- Job: turns a crank's small throw into the swing of a wing's inner half, on a desk figure.
- Crank end, the datum: an eccentric 8 mm wide and 1.6 mm long, between an end cap and a loose ring.
- Wing end: a 1.6 mm pin, 20.3 mm from the eccentric's centre, in a slot 1.6 mm wide that takes an end of up to 2.1 mm radius.
- Nothing lies between the two pins; the rod passes through a window in the body's side.
- Load: up to 38 N endwise when someone presses on the wing, in either direction. In normal running the wing's weight pushes the rod toward the crank.
- It must go on from the front, over the eccentric, before the cap.
- Make 100 a year.

With a free path between its pins, the rod can be a straight flat bar, 1 mm thick and 2.4 mm wide. In printed nylon that bar would buckle at about 8 N, well short of 38; in steel it holds some 900 N. Laser cutting from spring-hard stainless 301 sheet gives it without any tool, and the small eye is reamed afterwards, because the pin turns in it.

The crank eye is 8.3 mm wide with a 1.1 mm rim. The pin's eye is 1.7 mm wide in an end of 1.9 mm radius, which leaves 0.2 mm round it in the slot. At that eye, 38 N on 2.1 mm² of steel is 18 MPa.

The wing's weight always takes up the play on the same side. I add half of both plays to the length, 0.2 mm, so that the wing stands where the linkage's geometry puts it. Fillets of 1.5 mm blend the shank into both eyes.

CAD program (OpenSCAD, mm):

```openscad
// Inner rod.

$fn = 96;

SPLAY = 10;  // both hinges of a wing open toward the nose
ROOT_X = 29;
MODULE = 1;
TEETH = 17;
FACE = 5;
EXTRA_SPACING = 0.45;
// the gears' backs, aft of the front end of the wing's hinge on the body, and their axes, up from that hinge's axis
GEAR_Y = 25;
CRANK_Z = -5.5;
CRANK_X = (MODULE * TEETH + EXTRA_SPACING) / 2 + (GEAR_Y - FACE / 2) * tan(SPLAY) - ROOT_X / cos(SPLAY);
INNER_THROW = 2;
INNER_PIN_D = 8;
PHASE = -120;  // with the wings level the beat is low in its upstroke, so the tips pass 15 over the desk
INNER_PIN = INNER_THROW * [cos(PHASE), sin(PHASE)];
ROD_THICK = 1;
ROD_WIDE = 2.4;
ROD_RIM = 1.1;
// the wings' weight keeps each rod pushed home on both pins, so it is longer by half of these
EYE_PLAY = 0.3;
SMALL_END_PLAY = 0.1;
INNER_HORN = [2.5, -8];
SMALL_END_R = 1.9;
CLEVIS_PIN_D = 1.6;
ROD_BLEND = 1.5;
INNER_ROD = [[CRANK_X, CRANK_Z] + INNER_PIN, INNER_HORN];

length = norm(INNER_ROD[1] - INNER_ROD[0]) + (EYE_PLAY + SMALL_END_PLAY) / 2;

module outline() {
    difference() {
        // blend the shank into both eyes
        offset(r = -ROD_BLEND) offset(delta = ROD_BLEND) union() {
            translate([0, -ROD_WIDE / 2]) square([length, ROD_WIDE]);
            circle((INNER_PIN_D + EYE_PLAY) / 2 + ROD_RIM);
            translate([length, 0]) circle(SMALL_END_R);
        }
        circle((INNER_PIN_D + EYE_PLAY) / 2);
        translate([length, 0]) circle((CLEVIS_PIN_D + SMALL_END_PLAY) / 2);
    }
}

linear_extrude(height = ROD_THICK, center = true) outline();
```
